Two small rollers hold up the top run of a carrier's track, one at each end of a 25 mm cross axle. This piece carries the axle, which is welded into it, with its centre 93 mm above the frame. It stands in a post with an opening of 52 × 22 mm that ends level with the axle's centre, and lifts out for service. The axle lies in half-round notches, 32 mm across, in the top of the post's side walls; their middle is 1 mm behind the axle's. The post's front wall has a countersunk hole for an M6 screw, 31 mm above the frame. The rollers' inner faces are 96 mm apart, and the belt's underside runs 52 mm above the axle. Its guide horns hang 29 mm lower, in two rows with 34 mm between their tips. Jolts reach 200 N. Make 400 a year for wet, dirty ground.

An upright bar that fills its socket needs little else. I laser-cut it from 20 mm S235 plate, 50 mm wide and 118 high, which leaves 2 mm of play each way in the post for paint and easy removal.

It rises 25 mm above the axle's centre, so that the 25.3 mm hole is closed all round and the axle can be welded on both faces. The fillets run over the axle's upper half only, above the post's end: in the notches there is just 2.5 mm in front of the axle, too little for a sound fillet on 20 mm plate. The belt's underside is still 27 mm away. The horns reach 2 mm below the bar's top, but pass 6.6 mm clear of its faces. The top corners are rounded to 8 mm.

A tube's inside corners are not clean, so the long edges are chamfered 3 mm. In the front edge, 62 mm below the axle, an M6 thread 14 mm deep takes the screw that draws the bar against the post's front wall and stops it rattling.

The model, in build123d:

```python
"""Roller holder. The origin is the axle's centre, 93 above the frame; Y points up and X to the rear."""

import math
from build123d import *

HEIGHT = 429
CLEARANCE = 192
TRACK_T = 42                                  # lug tip to the path of the wheels
ROLLER_D = 104
ROLLER_Z = HEIGHT - TRACK_T - ROLLER_D / 2
TUBE = 50
TOP = CLEARANCE + TUBE
POST_SCREW_Z = 273
BAR_CHAMFER = 3                               # it clears the inside corners of the post
HOLDER_L, HOLDER_T, HOLDER_ABOVE, HOLDER_R = 50, 20, 25, 8
HOLDER_SCREW = 6
HOLDER_TAP = 14
AXLE_D = 25
PITCHES = {6: 1.0, 8: 1.25, 10: 1.5, 12: 1.75, 20: 2.5}  # ISO metric coarse threads
CORE_HOLES = {6: 5.0, 8: 6.8, 10: 8.5, 12: 10.2, 20: 17.5}


def outline(points):
    """A face inside corner points (x, y) or (x, y, radius)."""
    with BuildSketch(mode=Mode.PRIVATE) as face:
        with BuildLine():
            Polyline([p[:2] for p in points], close=True)
        make_face()
        for x, y, radius in (p for p in points if len(p) == 3):
            fillet(face.vertices().sort_by_distance((x, y, 0))[0], radius)
    return face.sketch if face.sketch.faces()[0].normal_at().Z > 0 else Sketch([-face.sketch.faces()[0]])


def half_section(points):
    """The face that a round piece is revolved from: points (radius, z) or (radius, z, corner radius)."""
    return Plane.XZ * outline(points)


def bar_section(w, h):
    """A bar with its four edges chamfered."""
    with BuildSketch(mode=Mode.PRIVATE) as section:
        Rectangle(w, h)
        chamfer(section.vertices(), BAR_CHAMFER)
    return section.sketch


def drill(at, along, diameter, depth, point=False):
    """Takes a hole out of the piece being built; point leaves the drill's cone at its end."""
    r = diameter / 2
    tip = depth + (r / math.tan(math.radians(59)) if point else 0)
    revolve(Plane(at, z_dir=along).location * half_section([(0, 0), (r, 0), (r, depth), (0, tip)]), Axis(at, along), mode=Mode.SUBTRACT)


def blind_thread(at, along, size, depth):
    """A blind thread, with three pitches of core hole under it."""
    drill(at, along, size, depth)
    drill(at, along, CORE_HOLES[size], depth + 3 * PITCHES[size], point=True)


def holder_blank():
    with BuildPart() as blank:
        x, foot = HOLDER_L / 2, TOP - ROLLER_Z
        extrude(outline([(-x, foot, 2), (x, foot, 2), (x, HOLDER_ABOVE, HOLDER_R), (-x, HOLDER_ABOVE, HOLDER_R)]), HOLDER_T / 2, both=True)
        Hole(AXLE_D / 2 + 0.15)
    return blank.part


with BuildPart() as holder:
    add(holder_blank())
    extrude(Plane.XZ * bar_section(HOLDER_L, HOLDER_T), ROLLER_Z - TOP, both=True, mode=Mode.INTERSECT)
    blind_thread((-HOLDER_L / 2, POST_SCREW_Z - ROLLER_Z, 0), (1, 0, 0), HOLDER_SCREW, HOLDER_TAP)

result = holder.part
```
